Staff push a 58 kg hospital tower from any side, so its handle runs all the way round. Design that grip. Datum: the tower's axis, at the height of the grip's centre.

- Three steel spokes at 0, 120 and 240 degrees hold it. Their ends are 4.76 mm thick and 16 mm tall, hollowed for a round grip 25.4 mm across, centred 235 mm from the axis.
- A small steel plate with a switch box is welded on top at 60 degrees.
- Load: 250 N in any direction, at any point.
- Bare and gloved hands, daily disinfectant; no crevice or open end may hold liquid.
- 300 a year.

The worst place for a 250 N push down is midway between two spokes, 492 mm apart along the ring. Taken as a simple beam, that gives 250 × 492 / 4 = 30.8 N m.

Mild steel tube with a 1.6 mm wall has a section modulus of 670 mm³, so the stress is 46 MPa. Steel also welds to the spokes and the switch plate.

The tube is rolled to a full circle and butt-welded shut, which leaves no open end for liquid. The joint lies at 0 degrees, behind a spoke. Closing a tube by welding heats the air in it, so a 3 mm vent is drilled on the underside, at 60 degrees, where wiping liquid does not stand. It lies at the midpoint of the span, where a small hole left open would triple the stress, to about 138 MPa. Even that is well under the steel's 235 MPa, so the grip's strength does not depend on the weld that fills the hole.

If the vent stayed open, a wet cloth could press disinfectant through it into the bare hollow of the grip, where it cannot be wiped out. So once the spokes and the switch plate are welded on and the ring has cooled, the 3 mm hole is filled with weld and ground flush, before painting. The program shows the ring as it goes to the welder, with the hole still open.

CAD program (build123d, mm):

```python
"""Handle ring."""

from build123d import *

HANDLE_R = 235
HANDLE_TUBE = 25.4
HANDLE_WALL = 1.6
HANDLE_VENT, HANDLE_VENT_ANGLE = 3, 60  # lets the air out during welding; then filled with weld and ground flush, before painting
HANG = (Align.CENTER, Align.CENTER, Align.MAX)
FLIP = Rot(180, 0, 0)


def turned(angle):
    return Rot(0, 0, angle)


def circle_of(count, r, z=0, start=0, down=False):
    """Places on a pitch circle, facing up or down."""
    return [turned(start + 360 * k / count) * Pos(r, 0, z) * (FLIP if down else Pos()) for k in range(count)]


def drilled(places, d, depth):
    with Locations(*places):
        Cylinder(d / 2, depth, align=HANG, mode=Mode.SUBTRACT)


with BuildPart() as ring:
    with BuildSketch(Plane.XZ):
        with Locations((HANDLE_R, 0)):
            Circle(HANDLE_TUBE / 2)
            Circle(HANDLE_TUBE / 2 - HANDLE_WALL, mode=Mode.SUBTRACT)
    revolve(axis=Axis.Z, revolution_arc=359.95)  # the ends are butt-welded
    drilled(circle_of(1, HANDLE_R, -HANDLE_TUBE / 2, HANDLE_VENT_ANGLE, down=True), HANDLE_VENT, 2 * HANDLE_WALL)

result = ring.part
```
